- Carries the scale of a ship's refrigeration gauge: -1 to 24 kgf/cm² in half steps, clockwise over 270°, with the gap at the bottom.
- Also marks R12's boiling points, -60 to 50 °C every 10 °C: -0.8, -0.6, -0.35, 0, 0.5, 1.2, 2.1, 3.3, 4.75, 6.5, 8.7 and 11.4 kgf/cm².
- Datum: the spindle's axis and the plane of two 6 mm supports for M3 screws, 21 mm above and 39 mm below the axis.
- The 2.5 mm spindle passes through. The pointer's reading edge spans radii of 30.5 to 40 mm.
- A loose ring, 6.5 mm tall, stands on the part. Its foot bears between diameters of 87.5 and 89.4 mm, and it must not touch the glass, 7.8 mm above the datum plane.
- The case is 93 mm inside.
- Vibration, damp salt air, -40 to 60 °C.
- 10,000 a year.

The scale needs a flat, stiff face that fits between its supports and the glass. I cut it by laser from 0.8 mm 5052-H32 aluminium, which does not rust in damp salt air, and paint it cream with black marks.

- **Thickness:** the loose ring stops 0.5 mm short of the glass: 7.8 - 0.8 - 6.5. The marks are engraved 0.3 mm deep, which leaves 0.5 mm of metal.
- **Diameter:** 91 mm carries the ring's whole foot and stays 1 mm clear of the case all round.
- **Scale:** the arc has a 36 mm radius, so half steps are 2π x 36 x 5.4/360 = 3.4 mm apart. Whole steps get longer ticks and every 4 kgf/cm² a bar. The R12 ticks stand outside the arc, where they cannot be taken for pressure. All marks lie between 31 and 38 mm radius, under the pointer's edge.
- **Holes:** 5 mm leaves over 1 mm round the spindle. The screws get 3.4 mm.

The figures are not engraved and still need printed artwork.

CAD program (CadQuery, mm):

```python
"""Dial."""

import math

import cadquery as cq

M3_CLEAR = 3.4
LOW, HIGH, SWEEP = -1, 24, 270
STEP, MAIN_STEP = 0.5, 4
PER_UNIT = SWEEP / (HIGH - LOW)
ZERO_ANGLE = 90 + SWEEP / 2 + LOW * PER_UNIT
R12_MARKS = [-0.8, -0.6, -0.35, 0, 0.5, 1.2, 2.1, 3.3, 4.75, 6.5, 8.7, 11.4]  # boiling points, -60 to 50 C
SCALE_R, LINE_W, LINE_DEPTH = 36, 0.4, 0.3
HALF_TICK, WHOLE_TICK, MAIN_TICK, R12_TICK = 2.4, 3.7, 5, 2
MAIN_W, ZERO_BAND_W, ZERO_BAND_H = 1.2, 4.2, 1.4
TICKS = [  # readings, inner radius, outer radius, width
    ([p + STEP for p in range(LOW, HIGH)], SCALE_R - HALF_TICK, SCALE_R, LINE_W),
    (range(LOW, HIGH + 1), SCALE_R - WHOLE_TICK, SCALE_R, LINE_W),
    ([LOW, *range(MAIN_STEP, HIGH + 1, MAIN_STEP)], SCALE_R - MAIN_TICK, SCALE_R - HALF_TICK, MAIN_W),
    ([0], SCALE_R - MAIN_TICK, SCALE_R - MAIN_TICK + ZERO_BAND_H, ZERO_BAND_W),
    (R12_MARKS, SCALE_R, SCALE_R + R12_TICK, LINE_W)]
DIAL_SCREWS = [(0, 21), (0, -39)]
DIAL_D, DIAL_T, DIAL_BORE = 91, 0.8, 5

dial = (
    cq.Workplane("XY")
    .circle(DIAL_D / 2)
    .circle(DIAL_BORE / 2)
    .pushPoints(DIAL_SCREWS)
    .circle(M3_CLEAR / 2)
    .extrude(DIAL_T)
)

# scale line, with round ends
end = math.radians(90 - SWEEP / 2)
x, y = math.cos(end), math.sin(end)
r_in, r_out = SCALE_R - LINE_W / 2, SCALE_R + LINE_W / 2
scale_line = (
    cq.Workplane("XY", origin=(0, 0, DIAL_T))
    .moveTo(-r_out * x, r_out * y)
    .threePointArc((0, r_out), (r_out * x, r_out * y))
    .tangentArcPoint((r_in * x, r_in * y), relative=False)
    .threePointArc((0, r_in), (-r_in * x, r_in * y))
    .tangentArcPoint((-r_out * x, r_out * y), relative=False)
    .close()
    .extrude(-LINE_DEPTH)
)
dial = dial.cut(scale_line)

for readings, inner, outer, width in TICKS:
    places = [
        cq.Location((0, 0, 0), (0, 0, 1), ZERO_ANGLE - p * PER_UNIT) * cq.Location(((inner + outer) / 2, 0, 0))
        for p in readings
    ]
    ticks = cq.Sketch().push(places).rect(outer - inner, width).reset()
    dial = dial.cut(cq.Workplane("XY", origin=(0, 0, DIAL_T)).placeSketch(ticks).extrude(-LINE_DEPTH))

result = dial
```
